- Duct and motor mount of a cabinet fan, 20,000 a year.
- Datum: inlet face, z with the air.
- Inlet: spigot 252 across, 4 long; M5 inserts on 100 x 266.
- Motor: 60 long, rear face 84 across, boss 20, four M4 on a 58 circle. Its rotor may start no nearer than z 4. It loses 50 W.
- Impeller: 246.4 across; with the motor's rear face at z 65, its tips run at z 20 to 30. Motor and impeller weigh about 1.5 kg and turn at 2,550 rpm.
- Guard behind: 283 square, rim 3.7 deep, four M4 on 140 x 266. It must be earthed.
- Also carried: a terminal block on two M3 screws 22 apart, a capacitor and an earth lug on M4 each, and the motor's leads through a 10 mm grommet hole.
- Room: a 292 square opening, 90 deep.

Heat, earthing and a running motor all favour metal, and the yearly number pays for a die. A380 is cast with two slides, drilled, tapped and powder coated, with seats and threads masked.

The bore narrows from 252.8 at the inlet to 250.2 at z 65, which serves as draft and leaves the tips 2.6 to 2.8 of clearance. Behind that it flares to 265 at the outlet.

Four struts, 4.5 wide and 11.5 deep, hold a cupped motor seat 3.5 thick at z 65. The rotor then starts at z 5.

Four ears, 4 thick, take the M5 screws at the inlet. Holes of 8 in the rear flange let a key reach them. Pads 4 high lift the guard, so its rim clears the flange by 0.3, and their tapped holes earth it. Eyes on the duct take cable ties.

The part in FreeCAD (millimetres):

```python
"""Fan frame."""

import math

import FreeCAD as App
import Part
from FreeCAD import Vector

M4_CLEAR, M5_CLEAR = 4.5, 5.5
POST_GRID = (100, 266)
FAN_DEPTH = 80
FAN_SIDE = 283
FAN_CLIP = 4
FAN_FLANGE = 3.5
FLANGE_Z = FAN_DEPTH - FAN_FLANGE
DUCT_R, WAIST_R, FLARE_R, THROAT = 128.9, 129.6, 135, 65
INLET_R, THROAT_R, OUTLET_R = 126.4, 125.1, 132.5
STRUT_W, SEAT_R, SEAT_T, SEAT_BORE = 4.5, 42, 3.5, 20
PAD_D, PAD_H, PAD_DROP, EARTH_PAD = 9.6, 4, 13, 1
EAR_W, EAR_T, DRIVER_HOLE, GUARD_GRID = 14, 4, 8, (140, 266)
TIE_EYES, CABLE_EYE, TIE_EYE_W, TIE_HOLE = [(-20, 132), (20, 132), (70, 115)], (-28, 133, 52), 11, 4.5
TERMINAL_ANGLE, TERMINAL_R, TERMINAL_SHIFT, TERMINAL_Z = 135, 137, 12, 28
LEAD_ANGLE, LEAD_Z, EARTH_AT, CAPACITOR_AT = 45, 57, (84, 126), (124, 95)
MOTOR_PCD = 58
POLE_PITCH = 11
TERMINAL_L = 30
GROMMET_HOLE = 10
GROMMET_T = 4.4
Z_AXIS = Vector(0, 0, 1)
OUTWARD = App.Rotation(Vector(0, -1, 0), Vector(0, 0, -1), Vector(1, 0, 0), "ZXY")
TERMINAL_SEAT = App.Placement(Vector(), App.Rotation(Z_AXIS, TERMINAL_ANGLE)) * App.Placement(
    Vector(TERMINAL_R, -TERMINAL_SHIFT, TERMINAL_Z), OUTWARD)
GROMMET_SEAT = App.Placement(Vector(), App.Rotation(Z_AXIS, LEAD_ANGLE)) * App.Placement(
    Vector(WAIST_R, 0, LEAD_Z), OUTWARD)


def grid(width, height):
    """The four corners of a centred rectangle."""
    return [(x, y) for x in (-width / 2, width / 2) for y in (-height / 2, height / 2)]


def inset(height, taper):
    """How far a drafted face leans in over a height."""
    return height * math.tan(math.radians(taper))


def clipped(side, clip, z):
    """A square with clipped corners."""
    a, b = side / 2, side / 2 - clip
    points = [(a, -b), (a, b), (b, a), (-b, a), (-a, b), (-a, -b), (-b, -a), (b, -a), (a, -b)]
    return Part.makePolygon([Vector(x, y, z) for x, y in points])


def rectangle(x, width, length, z):
    a, b = width / 2, length / 2
    points = [(x - a, -b), (x + a, -b), (x + a, b), (x - a, b), (x - a, -b)]
    return Part.makePolygon([Vector(i, j, z) for i, j in points])


def rounded_rectangle(width, height, radius, z):
    a, b = width / 2 - radius, height / 2 - radius
    arcs = [Part.makeCircle(radius, Vector(x, y, z), Z_AXIS, angle, angle + 90)
            for x, y, angle in ((a, b, 0), (-a, b, 90), (-a, -b, 180), (a, -b, 270))]
    edges = []
    for i, arc in enumerate(arcs):
        edges += [Part.makeLine(arcs[i - 1].Vertexes[-1].Point, arc.Vertexes[0].Point), arc]
    return Part.Wire(edges)


def slot(x, y, width, z):
    """A slot along y that ends round (x, y) and reaches into the duct."""
    r = width / 2
    low, high = sorted((y * 0.8, y))
    a, b = Vector(x + r, low, z), Vector(x + r, high, z)
    c, d = Vector(x - r, high, z), Vector(x - r, low, z)
    return Part.Wire([
        Part.makeLine(a, b),
        Part.Arc(b, Vector(x, high + r, z), c).toShape(),
        Part.makeLine(c, d),
        Part.Arc(d, Vector(x, low - r, z), a).toShape(),
    ])


def sagitta_arc(start, end, sagitta):
    """An arc in the XZ plane that bulges to the left of its chord."""
    chord = end - start
    middle = (start + end) * 0.5 + Vector(-chord.z, 0, chord.x).normalize() * sagitta
    return Part.Arc(start, middle, end).toShape()


def hole(radius, depth, x=0, y=0, z=0):
    """A drill that reaches depth to both sides of its point."""
    return Part.makeCylinder(radius, 2 * depth, Vector(x, y, z - depth))


def terminal_pad():
    lofts = []  # two bosses with cross ribs stand upright on the duct
    for x in (-POLE_PITCH, POLE_PITCH):
        for width, length, spread in ((7, 7, PAD_DROP), (2.5, TERMINAL_L - 2, 0)):
            top = rectangle(x, width, length, 0)
            foot = rectangle(x - PAD_DROP + spread / 2, width + spread + 1.5, length + 1.5, -PAD_DROP)
            lofts.append(Part.makeLoft([foot, top], True, True))
    pad = lofts[0].multiFuse(lofts[1:]).transformed(TERMINAL_SEAT.toMatrix())
    return pad.cut(Part.makeCylinder(INLET_R + 1, FAN_DEPTH)).removeSplitter()


def duct_ears():
    """Four ears at the inlet carry the fan; three eyes take the leads' ties, and one the supply cable's"""
    lean = inset(EAR_T, 3)
    ears = []
    for points, width in ((grid(*POST_GRID), EAR_W), (TIE_EYES, TIE_EYE_W)):
        for x, y in points:
            ears.append(Part.makeLoft([slot(x, y, width - 2 * lean, 0), slot(x, y, width, EAR_T)], True, True))

    x, y, z = CABLE_EYE
    length = 1.5 * TIE_EYE_W
    lean = inset(length, 3)
    width, height = TIE_EYE_W + 2, EAR_T + 1
    eye = Part.makeLoft([
        rounded_rectangle(width, height, 1.5, 0),
        rounded_rectangle(width - 2 * lean, height - 2 * lean, 1.5 - lean, length),
    ], True, True)
    eye.rotate(Vector(), Vector(1, 0, 0), -90)
    eye.translate(Vector(x, y - TIE_EYE_W, z))
    ears.append(eye)

    cuts = [Part.makeCylinder(INLET_R + 1, FAN_DEPTH)]
    for x, y in grid(*POST_GRID):
        cuts.append(Part.makeCone(M5_CLEAR / 2 + 0.2, M5_CLEAR / 2, EAR_T, Vector(x, y, 0)))
    for x, y in TIE_EYES:
        cuts.append(Part.makeCone(TIE_HOLE / 2 + 0.2, TIE_HOLE / 2, EAR_T, Vector(x, y, 0)))
    return Part.makeCompound([ear.cut(cuts) for ear in ears])


def fan_frame_casting():
    # four struts and the motor's seat
    a = STRUT_W / 2
    b = a - inset(FLANGE_Z - THROAT, 3)
    section = Part.makePolygon([Vector(-FLARE_R, y, z) for y, z in (
        (-a, THROAT), (a, THROAT), (b, FLANGE_Z), (-b, FLANGE_Z), (-a, THROAT))])
    strut = Part.Face(section).extrude(Vector(2 * FLARE_R, 0, 0))
    struts = strut.rotated(Vector(), Z_AXIS, LEAD_ANGLE).fuse(strut.rotated(Vector(), Z_AXIS, LEAD_ANGLE + 90))
    base = Vector(0, 0, THROAT)
    spider = struts.common(Part.makeCone(THROAT_R + 1, OUTLET_R, FAN_DEPTH - THROAT, base))
    spider = spider.fuse(Part.makeCone(SEAT_R, SEAT_R - 0.6, FLANGE_Z - THROAT, base)).removeSplitter()
    cuts = [Part.makeCone(SEAT_BORE / 2 + 0.2, SEAT_BORE / 2 + 0.5, SEAT_T, base)]
    r = MOTOR_PCD / 2
    for x, y in ((r, 0), (0, r), (-r, 0), (0, -r)):
        cuts.append(Part.makeCone(M4_CLEAR / 2, M4_CLEAR / 2 + 0.2, SEAT_T, Vector(x, y, THROAT)))
    cuts.append(Part.makeCone(SEAT_R - 3.6, SEAT_R - 3, FLANGE_Z - THROAT - SEAT_T, Vector(0, 0, THROAT + SEAT_T)))
    spider = spider.cut(cuts).removeSplitter()
    floor_edges = [e for e in spider.Edges if abs(e.CenterOfMass.z - THROAT - SEAT_T) < 0.01]
    spider = spider.makeFillet(1.5, [max(floor_edges, key=lambda e: e.Length)])

    lean = inset(FAN_FLANGE, 1.5)
    flange = Part.makeLoft([
        clipped(FAN_SIDE, FAN_CLIP, FLANGE_Z),
        clipped(FAN_SIDE - 2 * lean, FAN_CLIP - (2 - math.sqrt(2)) * lean, FAN_DEPTH),
    ], True, True)
    flange = flange.cut(hole(FLARE_R, FAN_DEPTH))

    # the duct flares into the flange
    throat, waist = Vector(THROAT_R, 0, THROAT), Vector(WAIST_R, 0, THROAT)
    flare, outlet = Vector(FLARE_R, 0, FLANGE_Z), Vector(OUTLET_R, 0, FAN_DEPTH)
    profile = Part.makePolygon([throat, Vector(INLET_R, 0, 0), Vector(DUCT_R, 0, 0), waist]).Edges
    profile.append(sagitta_arc(waist, flare, 1.3))
    profile += Part.makePolygon([flare, Vector(FLARE_R, 0, FAN_DEPTH), outlet]).Edges
    profile.append(sagitta_arc(throat, outlet, 1.7))
    duct = Part.Face(Part.Wire(profile)).revolve(Vector(), Z_AXIS, 360)

    frame = duct.fuse(flange).removeSplitter()
    for part in (spider, terminal_pad(), duct_ears()):
        frame = frame.fuse(part).removeSplitter()

    # pads under the guard, a driver's way to the ears, and bosses for two threads
    pads = [Part.makeCone(PAD_D / 2, PAD_D / 2 - 0.3, PAD_H, Vector(x, y, FAN_DEPTH))
            for x, y in grid(*GUARD_GRID)]
    driver_holes = [Part.makeCone(DRIVER_HOLE / 2, DRIVER_HOLE / 2 + 0.2, FAN_FLANGE, Vector(x, y, FLANGE_Z))
                    for x, y in grid(*POST_GRID)]
    for x, y in (EARTH_AT, CAPACITOR_AT):
        pads.append(Part.makeCone(PAD_D / 2, PAD_D / 2 - 0.3, PAD_H - 0.7, Vector(x, y, FAN_DEPTH)))
    # bare pad for the earth lug
    pads.append(Part.makeCone(PAD_D / 2 - 0.2, PAD_D / 2, EARTH_PAD, Vector(*EARTH_AT, FLANGE_Z - EARTH_PAD)))
    return frame.fuse(pads).cut(driver_holes).removeSplitter()


holes = []
for x, y in (EARTH_AT, CAPACITOR_AT):
    holes.append(hole(4 / 2, 2 * PAD_H, x, y, FAN_DEPTH))  # M4
for x, y in grid(*GUARD_GRID):
    holes.append(hole(4 / 2, 2 * PAD_H, x, y, FAN_DEPTH))  # M4; these screws and their serrated washers earth the guard
holes.append(hole(TIE_HOLE / 2, EAR_T, *CABLE_EYE))
for x in (-POLE_PITCH, POLE_PITCH):
    holes.append(hole(3 / 2, 6, x).transformed(TERMINAL_SEAT.toMatrix()))  # M3
    holes.append(hole(2.5 / 2, 8, x).transformed(TERMINAL_SEAT.toMatrix()))
holes.append(hole(GROMMET_HOLE / 2, 2 * GROMMET_T).transformed(GROMMET_SEAT.toMatrix()))

frame = fan_frame_casting()
for drill in holes:
    frame = frame.cut(drill)

result = frame.removeSplitter()
Part.show(result)
```
